A hatch in a sheet-steel door needs something to shut against, and something for its lock to grip.

Datum: the lock's axis, x towards the hatch's free edge; depth from the inner face of the door's skin.
- The hatch's edge is at x = 20, the edge of the opening at x = 21.5.
- The shut hatch must lie flush: its inner face at depth 0.
- The lock's cam is 22 mm wide and reaches x = 45. It turns through 90 degrees with its near face at depth 28.5, and must pass freely without letting the hatch rattle.
- The skin bends away at x = 42.
- The lock's nut lies on the hatch's inner face, 24 mm across flats; its corners reach x = 13.9.
- Someone may pull on the locked hatch with 100 N.
- It may be welded to the skin; the door is coated afterwards.
- 1,000 a year.

Both jobs can be done by one angle: 2 mm DC01, laser cut, bent once, 60 mm long and welded inside the skin.

The first leg lies flat on the skin from x = 15 to 37. It therefore shows 6.5 mm in the opening, and the hatch's edge rests on 5 mm of it. Because the leg touches the skin's inner face, the hatch stops flush with no adjustment.

The second leg stands up at x = 35 to 37, well inside the cam's reach. Its end is at depth 27.9, so the cam passes with 0.6 mm to spare, and that is also all the hatch can move when locked. A pull on the hatch presses the cam on the end of this leg and loads it along its length, where even thin sheet hardly gives.

The model, in FreeCAD:

```python
"""Hatch keeper. The hatch shuts on one leg and the cam turns behind the other.
x = 0 here lies 37 mm from the lock's axis, towards the hatch's free edge; y is the depth."""

import FreeCAD as App
import Part
from FreeCAD import Vector

HEAVY = 2
SKIN = 1.5
LOCK_GRIP = 30

leg = LOCK_GRIP - SKIN - 0.6


def upright_edges(shape, x, y):
    return [
        e for e in shape.Edges
        if all(abs(v.X - x) < 1e-6 and abs(v.Y - y) < 1e-6 for v in e.Vertexes)
    ]


points = [(-22, 0), (0, 0), (0, leg), (-HEAVY, leg), (-HEAVY, HEAVY), (-22, HEAVY), (-22, 0)]
profile = Part.makePolygon([Vector(x, y, -60 / 2) for x, y in points])
keeper = Part.Face(profile).extrude(Vector(0, 0, 60))

# The bend: outside, then inside
keeper = keeper.makeFillet(2 * HEAVY, upright_edges(keeper, 0, 0))
keeper = keeper.makeFillet(HEAVY, upright_edges(keeper, -HEAVY, HEAVY))

result = keeper
Part.show(result)
```
